Design the piece that guides the stem of a vacuum pump's inlet valve and keeps the valve's oil out of the vacuum. Heights are from the flat floor of the valve chamber.
- Below the floor is an 18 mm cylinder with oil at 3 bar. Above it is vacuum.
- A stainless stem, 7.96 diameter, slides 10 mm through the centre.
- The piston's crown rises to 10 mm below the floor.
- With the valve fully open, the underside of its 39 mm disc must come to rest 3.2 mm above the floor, on this piece.
- The floor has two M3 threads, 25 mm apart across the centre and 6 mm deep.
- The chamber is 52 mm wide.
- Mineral oil up to 100 °C; 600 a year.

Two leak paths have to be closed, along the stem and round the outside, so the guide carries an O-ring for each. The inner groove is 10.5 mm across, which squeezes a 1.5 mm cord by 0.23 mm on the stem. The outer groove has a 15.6 mm root and squeezes its cord by 0.3 mm in the cylinder.

Phosphor bronze slides well on stainless, and the whole piece turns from bar. An 8 mm bore gives the stem 0.04 mm of play. The shank goes 9 mm into the cylinder, 1 mm short of the piston's crown, and its end tapers to enter easily.

The 34 mm head is 3.2 mm thick, so its top face is the valve's stop. The M3 screws are countersunk to leave that face clear. They carry little: 0.4 MPa on 204 mm² is 82 N, or 41 N each.

The part in build123d (millimetres):

```python
"""Valve guide."""

import math
from build123d import *

CLEAR = {3: 3.4, 4: 4.5, 5: 5.5, 6: 6.6, 8: 9}
CHAMBER_FLOOR = 91
CYLINDER_D = 18
VALVE_SEAT = 109
VALVE_LIFT = 10
DISC_T = 3
DISC_SEAL_SET = 1.8
DISC_Z = VALVE_SEAT - DISC_SEAL_SET - DISC_T
STEM_D = 8
GUIDE_D = 34
GUIDE_L = 9
GUIDE_PCD = 25
GUIDE_SINK = 6.8
DOWN = (Align.CENTER, Align.CENTER, Align.MAX)


def circle_of(pcd, count, start, at=(0, 0)):
    turns = [math.radians(start + 360 * k / count) for k in range(count)]
    return [(at[0] + pcd / 2 * math.cos(a), at[1] + pcd / 2 * math.sin(a)) for a in turns]


GUIDE_SCREWS = circle_of(GUIDE_PCD, 2, 0)


def on(side, level, points):
    """Places on the face that looks toward side; points give the other two coordinates."""
    k = "XYZ".index(side[1])
    way = [(side[0] + "1" if i == k else 0) for i in range(3)]
    return [Plane((*p[:k], level, *p[k:]), z_dir=tuple(map(int, way))).location for p in points]


def holes(places, d, depth):
    with Locations(*places):
        Cylinder(d / 2, depth, align=DOWN, mode=Mode.SUBTRACT)


def turned(profile):
    """A solid of revolution about z from (diameter, z) corners; a third number rounds that corner."""
    with BuildPart() as piece:
        with BuildSketch(Plane.XZ):
            add(outline([(d / 2, *rest) for d, *rest in profile]))
        revolve(axis=Axis.Z)
    return piece.part


def outline(corners):
    """A polygon of (u, v) corners; a third number rounds that corner."""
    with BuildSketch() as shape:
        with BuildLine():
            Polyline(*[c[:2] for c in corners], close=True)
        make_face()
        for u, v, radius in (c for c in corners if len(c) == 3):
            fillet(shape.vertices().sort_by_distance((u, v, 0))[0], radius)
    return shape.sketch


GUIDE_HEAD = DISC_Z - VALVE_LIFT - CHAMBER_FLOOR
GUIDE = [(GUIDE_D, GUIDE_HEAD), (GUIDE_D, 0), (CYLINDER_D - 0.04, 0), (CYLINDER_D - 0.04, 1 - GUIDE_L), (CYLINDER_D - 0.6, -GUIDE_L)]
GUIDE_GROOVE, STEM_GROOVE = (15.6, -5, 2), (10.5, -2, 2)  # their O-rings keep the oil out of the inlet


def ring_groove(d, z, width):
    add(turned([(d, z), (d + 8, z), (d + 8, z + width), (d, z + width)]), mode=Mode.SUBTRACT)


with BuildPart() as guide:
    add(turned([(STEM_D, GUIDE_HEAD), *GUIDE, (STEM_D, -GUIDE_L)]))
    ring_groove(*GUIDE_GROOVE)
    d, z, width = STEM_GROOVE
    holes(on("-Z", z, [(0, 0)]), d, width)
    with Locations(*on("+Z", GUIDE_HEAD, GUIDE_SCREWS)):
        CounterSinkHole(CLEAR[3] / 2, GUIDE_SINK / 2, counter_sink_angle=90)

result = guide.part
```
